We need the outer skin of an oval carrying case's body, the surface that the owner sees and handles. Heights are from the underside of the floor board, which this part must carry.

- Inside it: a card core, outer radius 33.5 mm about two end centres 55 mm apart, top at 51.5 mm; and the floor board, radius 32.5 mm.
- On top: a lid lands at 51.5 mm, at radius 33.2 to 34.2 mm.
- Rear: two 3 mm rivets, 8.5 mm either side of the middle, at 40 mm.
- Front: a 3.3 mm stud post in the middle, at 34.5 mm.
- Each end: 3 mm rivets 18 degrees either side of the long axis, at 11.5 and 41.5 mm.

A flat panel, cut to suit, closes any opening below. The floor brings 4 N, the lid 50 N, and the upper rivets at each end 25 N outward per pair. Outdoor use, drizzle included. 5,000 a year, premium look.

The skin has to wrap an oval and also hold up the floor. I use vegetable-tanned leather, 1.5 mm thick, as a strip of about 325 mm wrapped damp round a former. Round the ends it stretches only 2%, where a seamless shell drawn from flat hide would pleat or tear.

The lower edge is turned in round a 4 mm heel to a radius of 24 mm. That puts 8.5 mm of leather under the floor board's edge, so the 4 N goes into the skin itself. The turned edge gathers by about 30% at the ends, which the first samples must prove.

The ends butt at the rear middle with a 0.25 mm gap and eased edges. The two rear rivets straddle this seam and tie it. Rivet holes are 3.1 mm and the post's hole 3.5 mm; they place the hardware, so they are pierced in the formed skin. A line 2.5 mm below the rim and a 27 x 6 mm field at the rear are pressed in.

The model, in CadQuery:

```python
"""Body wall. Heights are from its own underside, 1.5 mm below the underside of the floor board."""

import math
import cadquery as cq

SPAN, RADIUS, HEIGHT = 55, 35, 75
JOINT = 53  # where the lid lands on the body
SEAM = 0.25  # gap of a butt seam
CREASE_DEEP, CREASE_EDGE = 0.3, 2.5  # lines pressed into the damp leather
RUN_ON = 6  # a formed edge runs on so far before it is trimmed
HIDE = 1.5
CARD = 1
HEEL_R = 4
BOTTOM_R = 24  # the wall is turned in under the floor board as far as this
FIELD_X, FIELD_Z, FIELD_L, FIELD_H, FIELD_R = 22.5, 12, 27, 6, 1  # field pressed into the rear
RIVET_HOLE = 3.1
SHELL = HIDE + CARD
SNAP_Z, SNAP_HOLE = 36, 3.5
BODY_ROW = 41.5
BODY_PITCH = 17
LOOP_ANGLE = 18
LOOP_LOW = 13
LOOP_HIGH = 43
ENDS = (180, 0)
HINGE_BODY_HOLES = [(i * BODY_PITCH / 2, BODY_ROW) for i in (-1, 1)]


def oval(r, thick):
    return cq.Workplane("XY").slot2D(SPAN + 2 * r, 2 * r).extrude(thick)


def run_round(section):
    """A section, drawn as (distance from the middle, height), run round the oval."""
    straight = section.extrude(SPAN, combine=False)
    end = section.toPending().revolve(180, (0, 0), (0, 1), combine=False)
    half = straight.union(end)
    return half.union(half.rotate((0, 0, 0), (0, 0, 1), 180))


def wall_section():
    """The strip's section, its lower edge turned in and eased, with a crease below the joint."""
    inner = RADIUS - HIDE
    heel = RADIUS - HEEL_R
    lip = BOTTOM_R + HIDE + CREASE_DEEP
    lip_end = lip - math.sqrt((HIDE + CREASE_DEEP) ** 2 - CREASE_DEEP**2)
    crease = JOINT - CREASE_EDGE
    return (
        cq.Workplane("YZ", origin=(-SPAN / 2, 0, 0))
        .moveTo(inner, JOINT)
        .lineTo(inner, HEEL_R)
        .tangentArcPoint((heel, HIDE), relative=False)
        .lineTo(lip, HIDE)
        .tangentArcPoint((lip_end, 0), relative=False)
        .lineTo(heel, 0)
        .tangentArcPoint((RADIUS, HEEL_R), relative=False)
        .lineTo(RADIUS, crease - CREASE_DEEP)
        .threePointArc((RADIUS - CREASE_DEEP, crease), (RADIUS, crease + CREASE_DEEP))
        .lineTo(RADIUS, JOINT)
        .close()
    )


def end_holes(turn, side):
    """A column of rivet holes, square to the round end of the oval."""
    angle = math.radians(turn + side * LOOP_ANGLE)
    c, s = math.cos(angle), math.sin(angle)
    middle = SPAN / 2 * math.cos(math.radians(turn))
    plane = cq.Plane(origin=(middle + RADIUS * c, RADIUS * s, 0), xDir=(-s, c, 0), normal=(c, s, 0))
    return (
        cq.Workplane(plane)
        .pushPoints([(0, LOOP_HIGH), (0, LOOP_LOW)])
        .circle(RIVET_HOLE / 2)
        .extrude(-SHELL)
    )


def seam_groove(size):
    path = (
        cq.Workplane("YZ")
        .moveTo(-RADIUS, JOINT + RUN_ON)
        .lineTo(-RADIUS, HEEL_R)
        .tangentArcPoint((-RADIUS + HEEL_R, 0), relative=False)
        .lineTo(-BOTTOM_R - HIDE, 0)
    )
    return cq.Workplane("XY", origin=(0, -RADIUS, JOINT + RUN_ON)).circle(size).sweep(path)


def turned_ring():
    """A strip wrapped round the oval, one edge turned in, its ends eased and butted at the rear."""
    ring = run_round(wall_section())

    hinge_holes = (
        cq.Workplane("XZ", origin=(0, -RADIUS, 0))
        .pushPoints(HINGE_BODY_HOLES)
        .circle(RIVET_HOLE / 2)
        .extrude(-SHELL)
    )
    snap_hole = cq.Workplane("XZ", origin=(0, RADIUS, SNAP_Z)).circle(SNAP_HOLE / 2).extrude(SHELL)
    ring = ring.cut(hinge_holes).cut(snap_hole)
    for turn in ENDS:
        for side in (-1, 1):
            ring = ring.cut(end_holes(turn, side))

    gap = cq.Workplane("XY", origin=(0, -RADIUS, 0)).box(SEAM, RADIUS, HEIGHT, centered=(True, True, False))
    return ring.cut(gap).cut(seam_groove(CREASE_DEEP))


def field():
    """The hollow that is pressed into the rear."""
    hollow = (
        cq.Workplane("XZ", origin=(FIELD_X, 0, FIELD_Z))
        .rect(FIELD_L, FIELD_H)
        .extrude(2 * RADIUS)
        .edges("|Y")
        .fillet(FIELD_R)
        .cut(oval(RADIUS - CREASE_DEEP, JOINT))
    )
    # the rim of the floor, without the line where its flat runs into its round
    return (
        hollow.edges()
        .filter(lambda e: e.BoundingBox().ymin > -RADIUS and abs(e.Center().x - SPAN / 2) > 0.1)
        .fillet(CREASE_DEEP)
    )


result = turned_ring().cut(field())
```
